A drive in a robot's forearm tilts the wrist through a crank and a coupling bar. This is the bar; 60 are needed a year.

- Crank pin and wrist pin are parallel, 82 mm apart, and each sits 28 mm from its own axis, so the two levers move in parallel.
- Both pins are shoulder screws: shoulder 8 mm in diameter and 5 mm long, head 12 mm.
- The drive gives 19.3 N m at peak. The wrist tilts 60° each way, where the bar carries 19.3/(0.028 × cos 60°) = 1,380 N, in push or pull.
- It must turn freely without grease, with little play, since play shows at the hand.
- It lies open on the outside of the forearm, indoors.

At 1,380 N a straight flat bar is enough. Milled from 7075 flat bar, it is 7 mm wide and 4.8 mm thick between the eyes: 1,380/33.6 = 41 MPa. Pushing is the harder case for a slim bar, but it would buckle only at π² × 71,000 × 64.5/82² = 6,700 N.

The thickness comes from the pins. Their shoulders are 5 mm long, so 4.8 mm leaves 0.2 mm of end play and the screws can be tightened fully.

Aluminium would wear on steel pins, so each eye is bored to 10 mm for a pressed, PTFE-lined bush with an 8 mm bore. The eyes are 15 mm across, which leaves 2.5 mm round the bush: 1,380/(2 × 2.5 × 4.8) = 58 MPa.

Both eyes are reamed in one set-up, because an error in their distance would tilt the wrist's zero. Generous fillets lead from bar to eyes.

The model, in OpenSCAD:

```openscad
// Wrist link.

$fn = 96;

FOREARM = 266;
WRIST_DRIVE_Z = -184;
LINK_T = 4.8;
WRIST_BUSH_D = 10;

eps = 0.01;

// Fills the hollow corners of a profile with arcs.
module blend(radius) {
    offset(r = -radius) offset(delta = radius) children();
}

module wrist_link() {
    length = FOREARM + WRIST_DRIVE_Z;
    difference() {
        linear_extrude(LINK_T)
            blend(8) {
                for (x = [0, length])
                    translate([x, 0]) circle(r = 7.5);
                translate([0, -3.5]) square([length, 7]);
            }
        for (x = [0, length])
            translate([x, 0, -eps])
                cylinder(d = WRIST_BUSH_D, h = LINK_T + 2 * eps);
    }
}

wrist_link();
```
